The hand charges a switch's snap spring through this crank. It pushes a sprung toggle to dead centre, then must leave it free to fly on.

- Crank and toggle share a fixed 15.875 mm axle. The toggle's 8 mm drive pin stands 40 mm from it.
- From off to on the toggle turns 95° clockwise, seen from above. Dead centre comes after 55°, with 40° left. Opening is the reverse.
- From dead centre the toggle must finish its travel either way, even if the crank is held still.
- A link turns the crank through 150°. Its pivot, with a 7 mm riveted shank, lies 50 mm from the axle. With the switch off, the drive pin is 129° counterclockwise from it.
- Height available on the axle: 5.5 mm.
- If the toggle jams, 250 N on the handle puts 888 N into the link at mid travel, or 44 N m here.
- Indoor use, 1,500 a year.

Pushing the toggle and then letting it go calls for lost motion, which a curved slot gives. The longest free flight is the 55° after dead centre on opening, so the slot spans 55° at 40 mm radius. If it were shorter, a crank held still would stop the toggle before it reached off. The travel adds up: 95° of toggle plus 55° of slot is the link's 150°.

With the switch off, the drive pin rests at one end of the slot, which runs on counterclockwise from there. The slot is 8.6 mm wide for the 8 mm pin, with 7.7 mm of steel outside it.

A jammed toggle puts 44 / 0.040 = 1,100 N on the slot's end, or 1,100 / (8 × 4.76) = 29 MPa of bearing pressure. The 20 mm link arm bends with 888 × 19.6 / 317 = 55 MPa at the hub.

So a flat piece of S355, 4.76 mm thick, is enough. It is laser cut and zinc plated, with 0.2 mm of play on the axle.

The part in build123d (millimetres):

```python
"""Drive crank. Its slot pushes the toggle to dead centre, and lets it fly the whole way from there, however the handle is held."""

from math import atan2, degrees
from build123d import *

RIGHT = Vector(1, 0, 0)
UP = Vector(0, 0, 1)
PLATE = 4.76
PLAY = 0.3
ROTOR_SWING = 40
TOGGLE_OFF = 55
TOGGLE_ON = ROTOR_SWING
TOGGLE_SWING, FREE_SWING = TOGGLE_OFF + TOGGLE_ON, TOGGLE_OFF
DRIVE_SWING = TOGGLE_SWING + FREE_SWING
PIN_OFF = 125
LINK_WAY = 281
PIN_R = 40
DRIVE_R = 50
ARM_W = 20
AXLE_D = 15.875
PIN_D = 8
PIVOT_SHANK = 7


def polar(radius, angle):
    return (RIGHT * radius).rotate(Axis.Z, angle)


def heading(way):
    return degrees(atan2(way.Y, way.X))


LINK_PIN = polar(DRIVE_R, LINK_WAY + DRIVE_SWING / 2)


def facing(way, points):
    """Places whose z axis points that way."""
    return [Plane(Vector(point), z_dir=way).location for point in points]


def holes(way, d, points, reach=8):
    """Round holes in the piece being built, to both sides of each point."""
    with Locations(*facing(way, points)):
        Cylinder(d / 2, 2 * reach, mode=Mode.SUBTRACT)


def arm(tip, width=ARM_W, root=Vector()):
    """A round-ended arm in the sketch being drawn."""
    with Locations((root + tip) / 2):
        SlotCenterToCenter((tip - root).length, width, rotation=heading(tip - root))


def bow(radius, start, sweep, width, mode=Mode.ADD):
    """A round-ended arc about the origin of the sketch being drawn."""
    SlotArc(Edge.make_circle(radius, start_angle=start, end_angle=start + sweep), width, mode=mode)


with BuildPart() as crank:
    with BuildSketch():
        Circle(PIN_R - 8)
        bow(PIN_R, PIN_OFF, FREE_SWING, 24)
        arm(LINK_PIN)
        bow(PIN_R, PIN_OFF, FREE_SWING, PIN_D + 2 * PLAY, Mode.SUBTRACT)
    extrude(amount=PLATE)
    holes(UP, AXLE_D + 0.2, [(0, 0, 0)])
    holes(UP, PIVOT_SHANK + 0.1, [LINK_PIN])

result = crank.part
```
